A drone's spray boom, a level 20 mm tube, crosses behind a 22 mm leg that leans 19° with its top inboard; the two axes pass 24 mm apart. This part holds boom to leg without drilling either. Measured along the boom from the crossing, a hinge begins 73 mm outboard, and the nozzle, 526 mm outboard, may be knocked up or down with 47 N. A second support holds the boom 504 mm inboard. If a hard landing spreads the legs, the boom is pulled lengthwise with up to 290 N. The part also carries a light antenna frame of 1.5 mm sheet on its rear, with 3.4 mm holes 44 and 61 mm outboard and 17 mm above the boom's axis. Spray and rain reach everything. 100 a year for this side of the craft.

With the boom also held 504 mm away, a 47 N knock at the nozzle loads this clamp with 47 × 1,030 / 504 = 96 N. The tube also tries to tilt in it, so I make the boom's sleeve long: from 60 mm inboard to 72 mm outboard, just short of the hinge.

Both sleeves are 29 mm across, with bores 0.1 mm over their tubes. The leg's sleeve is 32 mm long and leans with the leg. Between the bores only 2.9 mm of wall remains, so a block 20 mm wide and 18 mm high ties the sleeves together.

Each sleeve has its own slit, so boom and leg are tightened separately. One M4 screw closes the leg's side. Four M3 screws in three lugs close the boom's, and the outer two sit at 44 and 61 mm, where they hold the antenna frame as well. At a friction of 0.2, the 290 N pull needs 725 N of squeeze from the four.

Crossed bores at 19° would need a costly mould. At 100 a year I print the clamp in PA12.

The part in CadQuery (millimetres):

```python
"""Boom clamp right."""

import cadquery as cq

CLEAR = {3: 3.4, 4: 4.5, 5: 5.5}
SPLAY = 19
LEG_D = 22
SLEEVE_D, SLEEVE_L, SLIT, LUG_HALF, LUG_REACH, PINCH, CLAMP_PLAY = 29, 32, 1.5, 5.5, 22, 17, 0.1
BAR_D = 20
BOOM_OFF = 24
BOOM_SLEEVE, BOOM_LUGS, BOOM_BOLTS = (-60, 72), [(-56, -38), (12, 24), (37, 68)], (-47, 18, 44, 61)


def lean(body):
    return body.rotate((0, 0, 0), (0, 1, 0), -SPLAY)


def make_boom_clamp_right():
    x0, x1 = BOOM_SLEEVE
    boom_start = cq.Workplane("YZ", origin=(x0, BOOM_OFF, 0))
    boom_middle = cq.Workplane("XZ", origin=(0, BOOM_OFF, 0))

    # Leg sleeve with its lugs and the web to the boom, drawn upright
    leg = (
        cq.Workplane("XY")
        .circle(SLEEVE_D / 2)
        .extrude(SLEEVE_L / 2, both=True)
        .union(
            cq.Workplane("XY", origin=(0, -LUG_REACH - 2, 0))
            .box(2 * LUG_HALF, LUG_REACH + 2, 20, centered=(True, False, True))
        )
        .union(cq.Workplane("XY").box(20, BOOM_OFF, 18, centered=(True, False, True)))
    )
    clamp = boom_start.circle(SLEEVE_D / 2).extrude(x1 - x0).union(lean(leg))

    for a, b in BOOM_LUGS:
        lug = (
            boom_middle.center((a + b) / 2, LUG_REACH / 2)
            .rect(b - a, LUG_REACH)
            .extrude(LUG_HALF, both=True)
            .edges("|Y")
            .fillet(1.5)
        )
        clamp = clamp.union(lug)

    # Leg bore, slit and pinch bolt, drawn upright
    leg_bore = cq.Workplane("XY").circle((LEG_D + CLAMP_PLAY) / 2).extrude(SLEEVE_L, both=True)
    leg_slit = (
        cq.Workplane("XY", origin=(0, -SLEEVE_L, 0))
        .box(SLIT, SLEEVE_L, SLEEVE_L, centered=(True, False, True))
    )
    leg_bolt = (
        cq.Workplane("YZ", origin=(0, 3 - LUG_REACH, 0))
        .circle(CLEAR[4] / 2)
        .extrude(2 * LUG_HALF, both=True)
    )

    # Boom bore, slit and pinch bolts
    boom_bore = boom_start.circle((BAR_D + CLAMP_PLAY) / 2).extrude(x1 - x0)
    boom_slit = (
        cq.Workplane("XY", origin=(x0, BOOM_OFF, 0))
        .box(x1 - x0, SLIT, LUG_REACH, centered=(False, True, False))
    )
    boom_bolts = (
        boom_middle.pushPoints([(x, PINCH) for x in BOOM_BOLTS])
        .circle(CLEAR[3] / 2)
        .extrude(2 * LUG_HALF, both=True)
    )

    return (
        clamp.cut(boom_bore)
        .cut(lean(leg_bore))
        .cut(boom_slit)
        .cut(lean(leg_slit))
        .cut(lean(leg_bolt))
        .cut(boom_bolts)
    )


result = make_boom_clamp_right()
```
